- Steadies one upper corner of a radiator against fore-and-aft shaking. The radiator's weight rests on other mounts.
- Datum: the axis of a rubber buffer, which lies fore and aft.
- Buffer: 50 mm across, with an M10 stud 15 mm long that points forward into the stay.
- Post: an upright steel tube, 34 mm outside, its axis 55 mm to one side of the buffer's axis. The stay is centred on the post's axis, fore and aft.
- Load: 250 N fore and aft, from 4 g jolts on about 25 kg.
- Dust and warm air. There is no good access for a nut from the front.
- 80 a year.

With only 250 N to carry, the thread decides the thickness. An M10 stud wants about its own diameter of thread, so the stay is 10 mm S355 plate, tapped right through. No nut is needed on the side that can't be reached. The stud's last 5 mm stand out in front.

The plate is laser-cut, 63 mm long and 50 mm high, so it backs the buffer over its full height. Its straight edge meets the tube's side 38 mm from the stud and is welded there along both faces. The two free corners are rounded by 15 mm, roughly following the buffer.

At the weld, 250 N × 38 mm is 9.5 Nm, or 11 MPa. That leaves ample reserve against vibration.

CAD program (OpenSCAD, mm):

```openscad
// Radiator stay. Welded to a rear post.

$fn = 96;

STOUT = 10;
TUBE_D = 34;
TUBE_R = TUBE_D / 2;
RAIL_X = 450;
RADIATOR_BOLTS = [-395, 395];
BUFFER_D = 50;

root = RAIL_X - TUBE_R - RADIATOR_BOLTS[1];
half = BUFFER_D / 2;
corner_r = 15;
hole_d = 10;

module outline() {
    hull() {
        translate([0, -half])
            square([root, BUFFER_D]);
        for (y = [-1, 1])
            translate([corner_r - half, y * (half - corner_r)])
                circle(corner_r);
    }
}

module stay() {
    rotate([90, 0, 0])
        linear_extrude(STOUT, center = true)
            difference() {
                outline();
                circle(d = hole_d);
            }
}

stay();
```
